Design the shaft that guides the rotor of a small outrunner motor. The magnets and the propeller both act on the rotor's aluminium bell, so almost no torque passes through the shaft.

Heights are from the motor's mounting face, upward:
- Two ball bearings, bore 3 mm, inner rings 4.1 mm outside, at 0 to 2.5 and 9.5 to 12 mm. They are already in the motor when the rotor is slid in by hand.
- Bell: blind hole 4.00 mm across, from 14.8 to 18.8 mm, permanently joined.
- A 0.2 mm shim and a DIN 6799 clip, size 2.3, 0.6 mm thick, lie below the lower bearing.
- A circuit board lies 4.6 mm below the mounting face.

The propeller pulls upward with 2.3 N; fast turns add 25 N·mm of tipping moment. Outdoor air reaches the motor. 120,000 a year, four to a craft.

At 120,000 a year the stepped blank is cold headed from wire. The clip groove is turned, then the part is hardened and ground. Stainless 420 takes the hardness that the journal needs and resists damp air.

- The journal is 2.995 mm, which slides through both bearings by hand.
- The thicker head starts at 12 mm, where its shoulder rests on the upper bearing's inner ring and takes downward loads. In a plain corner grinding would leave a radius, and the ring's own corner clears only about 0.1 mm, so the shoulder might not seat. The journal therefore has an undercut 0.3 mm long and 0.1 mm deep right under the head, turned along with the clip groove; the tipping moment gives 25 / (π × 2.795³ / 32) = 12 MPa there.
- The head is 4.03 mm for a press fit in the bell. That strains the aluminium by 0.75 %, past its elastic limit, so the holding force must be tested.
- A groove 2.3 mm across and 0.7 mm wide takes the clip, which carries the thrust.

The tipping moment gives 25 / (π × 3³ / 32) = 9 MPa in the journal. The end stands 1.6 mm below the mounting face, clear of the board.

The part in build123d (millimetres):

```python
"""Shaft."""

from build123d import *

TUBE_TOP = 12
BEARING_BORE = 3
SHAFT_D = BEARING_BORE - 0.005
SHAFT_HEAD_D = 4.03
SHAFT_TOP = 18.6
SHAFT_END = -1.6
SHIM, CLIP_GROOVE, CLIP_THICK = 0.2, 2.3, 0.6  # DIN 6799
LEAD = 0.3
UNDERCUT_LONG, UNDERCUT_DEEP = 0.3, 0.1  # under the head, so that grinding leaves no radius before the shoulder


def turned(profile):
    with BuildPart() as piece:
        with BuildSketch(Plane.XZ):
            Polygon(*profile, align=None)
        revolve(axis=Axis.Z)
    return piece.part


GROOVE_TOP, GROOVE_BOTTOM = -SHIM, -SHIM - CLIP_THICK - 0.1

r, head, groove = SHAFT_D / 2, SHAFT_HEAD_D / 2, CLIP_GROOVE / 2

result = turned([(0, SHAFT_END), (r - LEAD, SHAFT_END), (r, SHAFT_END + LEAD), (r, GROOVE_BOTTOM), (groove, GROOVE_BOTTOM), (groove, GROOVE_TOP),
               (r, GROOVE_TOP), (r, TUBE_TOP - UNDERCUT_LONG), (r - UNDERCUT_DEEP, TUBE_TOP - UNDERCUT_LONG), (r - UNDERCUT_DEEP, TUBE_TOP),
               (head, TUBE_TOP), (head, SHAFT_TOP - LEAD), (head - LEAD, SHAFT_TOP), (0, SHAFT_TOP)])
```
